- A ledge behind the seat of a powered chair, on top of its rear equipment housing, where the operator can rest a hand or a tablet.
- x runs forward from the rear axle, y from the centreline, z up from the floor.
- It lies on the housing's flat top: z = 386, x 2 to 66, y ±144.
- M4 threads wait under that top at x = 36, y = ±130.
- Two other M4 screws already sit in that top at x = 52, y = ±50. Their heads are 7.6 mm across and stand 2.2 mm proud.
- Seat rails pass above, with their undersides at z = 416. The chair's tyres end at y = ±301, and the ledge must stay inside them.
- Load: 100 N on either end.
- Quantity: 30 a year.

A flat plate is enough, laser-cut from aluminium. Its ends reach y = ±246 and overhang the housing's flat top by 102 mm, so 100 N on a tip gives 10.2 N m. At that top's edge the plate is about 80 mm wide and 6 mm thick: 10,200 / (80 × 6² / 6) = 21 MPa. It feels solid under a hand, and its top at 392 mm stays 24 mm below the seat rails.

Two 4.5 mm holes take the fixing screws. Two 9 mm holes drop over the heads that are already there, so the plate lies flat without those screws being moved.

In plan it narrows from 492 mm at the back to 428 mm at the front, with rounded corners. A shallow line, 1 mm wide and 0.3 mm deep, runs across the top.

CAD program (CadQuery, mm):

```python
"""Rear shelf."""

import cadquery as cq

CLEARANCE = {2: 2.4, 2.5: 2.9, 3: 3.4, 4: 4.5, 5: 5.5, 6: 6.6, 8: 9}  # ISO 273 medium

REAR_HOUSING_TOP = 386
REAR_SHELF = 6
SEAM = 0.3

REAR_SHELF_SCREWS = [(36, -130), (36, 130)]
LID_SCREWS = [(52, -50), (52, 50)]
SHELF_GROOVE = ((29, 30), (-232, 232))

(x0, x1), (y0, y1) = SHELF_GROOVE

shelf = (
    cq.Workplane("XY", origin=(0, 0, REAR_HOUSING_TOP + REAR_SHELF))
    .polyline([(6, -246), (88, -214), (88, 214), (6, 246)])
    .close()
    .extrude(-REAR_SHELF)
    .edges("|Z and <X")
    .fillet(4)
    .edges("|Z and >X")
    .fillet(10)
    .pushPoints(REAR_SHELF_SCREWS)
    .hole(CLEARANCE[4])
    .pushPoints(LID_SCREWS)
    .hole(9)  # room for their heads
    .pushPoints([((x0 + x1) / 2, (y0 + y1) / 2)])
    .rect(x1 - x0, y1 - y0)
    .cutBlind(-SEAM)
)

result = shelf
```
